Stepper motor shaft, 500,000 a year. Zero is the mounting face, plus is outward.

- **Output:** 5 mm (0/-0.012) to +24, with a flat 4.5 mm across on the last 20 mm.
- **Bearings:** bore 5 mm, width 5 mm, centred at -3.725 and -34.775, pressed on from each end. Each stops on a spacer 4 mm long that stands against the rotor stack; its bore is 5.2 mm, flared to 6.3 mm over the 0.9 mm next to the stack.
- **Rotor stacks:** two, each 8.5 mm long, at -10.225 to -18.725 and -19.775 to -28.275. Their punched bores are 6 mm, up to 0.05 over, with a flat 2.6 mm from the axis. Both flats must line up. Each stack is pressed on from its own end and must stop at its place.
- **Magnet:** a ring 1 mm thick, bore 8.2 mm, glued between the stacks. It must take no pressing force, and its flux must not short through the shaft.
- **Rear:** end before -40.
- **Loads:** 28 N sideways at +20, 10 N along, 0.4 N m.

Flux rules out plain steel, so I turn the shaft from stainless 303, which is non-magnetic and cuts freely. The highest bending stress is at the front bearing: 28 N x 23.7 mm over 12.3 mm³, or 54 MPa.

A collar 8 mm across and 1.05 mm long stops both stacks. It is 0.05 mm longer than the magnet is thick, so the press force passes the magnet by.

The stacks slide freely over the 5.005 mm bearing journals, up a short cone and on to a plain guide of 5.96 mm. A straight knurl of 6.09 mm then grips them, even in the widest bore. One flat, 2.6 mm from the axis, runs through both seats and lines the stacks up.

The journals are ground for a press fit in the bearings. The output end is 4.995 mm, within its tolerance. At 62 mm overall, the shaft ends at -38.

The part in build123d (millimetres):

```python
"""Shaft. z = 0 is the rear end."""

from build123d import *

EDGE_BREAK = 0.3
SHEET = 0.5
STATOR_SHEETS = 45
STATOR_LENGTH = STATOR_SHEETS * SHEET
SHAFT_D = 5
END_D = SHAFT_D - 0.005  # NEMA 17, 5 0/-0.012
JOURNAL_D = SHAFT_D + 0.005  # 5 k5, for the bearings
SHAFT_OUT = 24
SHAFT_LENGTH = 62  # it ends inside the rear cap
FLAT_ACROSS, FLAT_LENGTH = 4.5, 20
SHAFT_CHAMFER = 0.4
ROTOR_BORE = 6
ROTOR_FLAT = 2.6  # from the axis; it brings a stack within a degree of its place, and the press's pawls set the angle
ROTOR_SEAT_D = ROTOR_BORE + 0.09  # over the crests of a straight knurl, pitch 0.5: only they bite, also in the widest punched bore, with under 2.5 kN a stack
GUIDE_D, GUIDE_LENGTH = ROTOR_BORE - 0.04, 3 * SHEET  # a plain length, on which the flat lines the stack up before the knurl bites
SEAT_LEAD = 0.9  # a cone, 28 degrees to the axis, from the journal up to each seat
COLLAR_D = 8
NECK_D, NECK_LENGTH = 5.7, SHEET  # the knurl's run-out on each side of the collar
STACK_SHEETS = 17  # in each half, with its end sheet
MAGNET_LENGTH = 1
COLLAR_LENGTH = MAGNET_LENGTH + 0.05  # the magnet lies in glue, and takes none of the press's force
ROTOR_LENGTH = 2 * STACK_SHEETS * SHEET + COLLAR_LENGTH
SPACER_LENGTH = 4
BEARING_WIDTH = 5
FRONT_LENGTH = 8
STATOR_FRONT = -FRONT_LENGTH
STATOR_REAR = STATOR_FRONT - STATOR_LENGTH
MIDDLE = (STATOR_FRONT + STATOR_REAR) / 2
ROTOR_FRONT = MIDDLE + ROTOR_LENGTH / 2
FRONT_BEARING = ROTOR_FRONT + SPACER_LENGTH
SHAFT_REAR = SHAFT_OUT - SHAFT_LENGTH
COLLAR_AT = MIDDLE - SHAFT_REAR  # from the shaft's rear end


def seat_profile(side):
    """Radius and height of a stack's knurl, its guide, the cone and the journal, from the collar toward the front (1) or the rear (-1)."""
    neck, guide, cone = (COLLAR_AT + side * out for out in (COLLAR_LENGTH / 2 + NECK_LENGTH, ROTOR_LENGTH / 2 - GUIDE_LENGTH, ROTOR_LENGTH / 2))
    end = FRONT_BEARING + BEARING_WIDTH - SHAFT_REAR if side > 0 else 0
    return [(ROTOR_SEAT_D / 2, neck), (ROTOR_SEAT_D / 2, guide - side * EDGE_BREAK), (GUIDE_D / 2, guide), (GUIDE_D / 2, cone),
            (JOURNAL_D / 2, cone + side * SEAT_LEAD), (JOURNAL_D / 2, end)]


rear, front = seat_profile(-1), seat_profile(1)
with BuildPart() as shaft:
    with BuildSketch(Plane.XZ):
        Polygon((0, 0), *rear[::-1], (NECK_D / 2, rear[0][1]), (NECK_D / 2, front[0][1]), *front,
                (END_D / 2, front[-1][1]), (END_D / 2, SHAFT_LENGTH), (0, SHAFT_LENGTH), align=None)
    revolve(axis=Axis.Z)
    rims = shaft.edges().filter_by(GeomType.CIRCLE).sort_by(Axis.Z)
    chamfer([rims[0], rims[-1]], SHAFT_CHAMFER)
    with Locations((0, 0, COLLAR_AT)):
        Cylinder(COLLAR_D / 2, COLLAR_LENGTH)
    with Locations((0, ROTOR_FLAT, COLLAR_AT)):
        Box(COLLAR_D, COLLAR_D, ROTOR_LENGTH + 2 * SEAT_LEAD, align=(Align.CENTER, Align.MIN, Align.CENTER), mode=Mode.SUBTRACT)
    with Locations((0, FLAT_ACROSS - SHAFT_D / 2, SHAFT_LENGTH - FLAT_LENGTH)):
        Box(SHAFT_D, SHAFT_D, FLAT_LENGTH, align=(Align.CENTER, Align.MIN, Align.MIN), mode=Mode.SUBTRACT)

result = shaft.part
```
